One M16 socket-head screw in the end of a motor shaft has to keep a lathe's belt pulley in place, and this part passes the pull of its 24 mm head on to the pulley's hub. With the hub's end face as datum, the 48 mm shaft ends 2 mm below it, the hub's bore opens to 50 mm at its chamfer, and a recess in the pulley, 72 mm in diameter and 18 mm deep, surrounds the face. A key carries the torque, so the screw's pull is the only load; the assembly turns at up to 5,100 r/min under a closed guard, and 400 machines are built a year with one each.

A 24 mm screw head would drop into the 48 mm bore, so a disc has to bridge it. At 70 mm outside it fits the 72 mm recess with 1 mm to spare all round, and its flat face rests on the hub from 50 to 69 mm, save at the keyway. As the shaft ends 2 mm lower, the whole pull goes into the pulley and none is lost on the shaft's end.

The disc is loaded in bending across the 13 mm between the head's edge and the hub's seat, which is why it is 8 mm thick; how far the screw may be tightened on it is to be tested. The 17 mm hole leaves 0.5 mm round the screw, so the disc cannot sit far off centre at 5,100 r/min.

It is turned from C45 with 0.5 mm chamfers, and blackened.

CAD program (build123d, mm):

```python
"""Pulley washer."""

import math
from build123d import *

EDGE = 0.5  # chamfer on turned edges


def outline(plane, points):
    """A closed sketch; a third number rounds that corner."""
    with BuildSketch(plane) as sketch:
        Polygon(*[p[:2] for p in points], align=None)
        for p in points:
            if len(p) > 2:
                fillet(sketch.vertices().sort_by_distance((p[0], p[1], 0))[0], p[2])
    return sketch.sketch


def chamfered(points, size):
    """An outline with its square outside corners broken."""
    spots = [Vector(p[:2]) for p in points]
    sense = math.copysign(1, sum(spots[k - 1].cross(spots[k]).Z for k in range(len(spots))))
    broken = []
    for k, spot in enumerate(spots):
        before, after = (spot - spots[k - 1]), (spots[(k + 1) % len(spots)] - spot)
        square = sense * before.normalized().cross(after.normalized()).Z > 0.999
        if square and spot.X and len(points[k]) == 2 and min(before.length, after.length) > 2 * size:
            broken += [tuple(spot - before.normalized() * size)[:2], tuple(spot + after.normalized() * size)[:2]]
        else:
            broken.append(points[k])
    return broken


def turned(*points, edge=0, mode=Mode.ADD):
    """A profile of (diameter, z) revolved about z."""
    half = [(p[0] / 2, *p[1:]) for p in points]
    return revolve(outline(Plane.XZ, chamfered(half, edge) if edge else half), Axis.Z, mode=mode)


def stepped(inside, start, *steps, edge=0, mode=Mode.ADD):
    """A shaft or ring along z; each step is (diameter, z at its end)."""
    points, z = [(inside, start)], start
    for diameter, end in steps:
        points += [(diameter, z), (diameter, end)]
        z = end
    turned(*points, (inside, z), edge=edge, mode=mode)


inside = 17
outside = 70
width = 8

with BuildPart() as ring:
    stepped(inside, 0, (outside, width), edge=EDGE)

result = ring.part
```
